Behind the front panel of a warehouse robot, one piece carries the electronics that face forward. Coordinates: x from the centre line, z from the floor; mounting plane at y = -368, facing forward.

- Stands on the base top, z = 31, over M5 threads at x = ±54 and ±92, y = -387.
- Safety scanner, 0.8 kg: M4 threads in its back at (±30, 175). Its aim must not drift.
- Speaker: M3 at (±31, 92). Two aerials with 6.35 mm threads at (±108, 80).
- Circuit board behind: M3 pillars at (±80, 141) and (±80, 231).
- Socket plate in front: M3 pillars at (-121, 218) and (-39, 218).
- Four leads pass through from the front, in grommets for 12 mm holes.
- The panel has a slot 360 wide from z = 196 to 238; hide what lies behind it.
- Caster housings fill the space beyond x = ±155 up to z = 108.
- 1,500 a year.

Everything mounts on one upright plane, so a single sheet with one fold does the job. I take 3 mm mild steel, laser-cut, which is thick enough to tap M3 directly. That saves loose nuts behind the board.

The foot is 32 mm deep and points forward, with four 5.5 mm holes. Below, the sheet is 260 wide and passes between the caster housings. From z = 127, above them, it widens to 350 and backs nearly the whole slot, up to z = 237.

The scanner is screwed on from behind through 4.5 mm holes, since its threads are in its own back. The aerials get 6.5 mm holes. The four grommet holes lie near the devices they serve, and four more M3 threads near the side edges hold cable saddles. All holes except the foot's lie in one plane, so the laser sets their positions in it, and the fold sets only the plane's height, its tilt and its distance from the foot's holes.

The part in OpenSCAD (millimetres):

```openscad
// Front frame. It carries scanner, speaker, aerials and front board, and closes the slot from behind.

$fn = 96;

FLOOR_GAP = 25;
PANEL_WALL = 3;
SEAM = 1;
SLOT_HALF = 180;
SLOT_Z = 196;
SERVICE_X = -80;  // two D-sub 9 of IEC 60807-3 in the scanner's slot
SERVICE_Z = 218;
SERVICE_POSTS = 82;
BASE_T = 6;
BASE_Z = FLOOR_GAP + BASE_T;
THICK = 3;
THICK_BEND = 3.5;
FRAME_Y = -365;
FRAME_HALF = 130;
FRAME_FOOT = 32;
FRAME_TOP = 237;
SCANNER_H = 57;
SCANNER_HOLES = [[30, 40], [-30, 40]];
SCANNER_Z = SLOT_Z - PANEL_WALL - SEAM - SCANNER_H;
SPEAKER_Z = 92;
SPEAKER_HOLES = [[31, 0], [-31, 0]];
AERIAL_X = 108;
AERIAL_Z = 80;
GROMMETS = [[-68, 88], [-24, 56], [28, 116], [-104, 150]];  // for scanner, contact edge, speaker and service sockets
GROMMET_HOLE = 12;
FRONT_BOARD = [170, 100];
FRONT_BOARD_Z = 186;
BOARD_MARGIN = 5;
SIDES = [1, -1];
QUARTERS = [[1, -1], [-1, -1], [1, 1], [-1, 1]];
CLEAR_M4 = 4.5;  // ISO 273, medium
CLEAR_M5 = 5.5;
PLATE_H = 110;
PLATE_R = 8;
eps = 0.1;

FRAME_FEET = [for (x = [-92, -54, 54, 92]) [x, FRAME_Y - FRAME_FOOT + 10]];
SERVICE_FEET = [for (s = SIDES) [s * SERVICE_POSTS / 2, 0]];
FRAME_MOUNTS = [[-150, 220], [150, 220], [-160, 178], [160, 178]];

function corners(x, y) = [for (q = QUARTERS) [q[0] * x, q[1] * y]];

function board_holes(size) = corners(size[0] / 2 - BOARD_MARGIN, size[1] / 2 - BOARD_MARGIN);

function shifted(points, by) = [for (p = points) p + by];

function arc(centre, r, from, to, steps = 24) =
    [for (i = [0 : steps]) let (a = from + (to - from) * i / steps) centre + r * [cos(a), sin(a)]];

// Each entry is a diameter and its points, as x and z.
holes = [
    [CLEAR_M4, shifted(SCANNER_HOLES, [0, SCANNER_Z])],
    [6.5, [for (s = SIDES) [s * AERIAL_X, AERIAL_Z]]],
    [GROMMET_HOLE, GROMMETS],
    [3, concat(
        FRAME_MOUNTS,
        shifted(board_holes(FRONT_BOARD), [0, FRONT_BOARD_Z]),
        shifted(SERVICE_FEET, [SERVICE_X, SERVICE_Z]),
        shifted(SPEAKER_HOLES, [0, SPEAKER_Z])
    )]
];

// The section of the bent sheet, as y and z; the bend has the inner radius THICK_BEND.
module bent_section() {
    outer = THICK_BEND + THICK;
    centre = [FRAME_Y - outer, BASE_Z + outer];
    polygon(concat(
        [[FRAME_Y - FRAME_FOOT, BASE_Z]],
        arc(centre, outer, -90, 0),
        [[FRAME_Y, FRAME_TOP], [FRAME_Y - THICK, FRAME_TOP]],
        arc(centre, THICK_BEND, 0, -90),
        [[FRAME_Y - FRAME_FOOT, BASE_Z + THICK]]
    ));
}

module plate_outline() {
    hull()
        for (p = corners(SLOT_HALF - 5 - PLATE_R, PLATE_H / 2 - PLATE_R))
            translate([p[0], FRAME_TOP - PLATE_H / 2 + p[1]])
                circle(PLATE_R);
}

module frame() {
    difference() {
        union() {
            rotate([90, 0, 90])
                linear_extrude(2 * FRAME_HALF, center = true)
                    bent_section();
            translate([0, FRAME_Y, 0])
                rotate([90, 0, 0])
                    linear_extrude(THICK)
                        plate_outline();
        }
        translate([0, FRAME_Y + eps, 0])
            rotate([90, 0, 0])
                for (h = holes, p = h[1])
                    translate(p)
                        cylinder(d = h[0], h = THICK + 2 * eps);
        for (p = FRAME_FEET)
            translate([p[0], p[1], BASE_Z - eps])
                cylinder(d = CLEAR_M5, h = THICK + 2 * eps);
    }
}

frame();
```
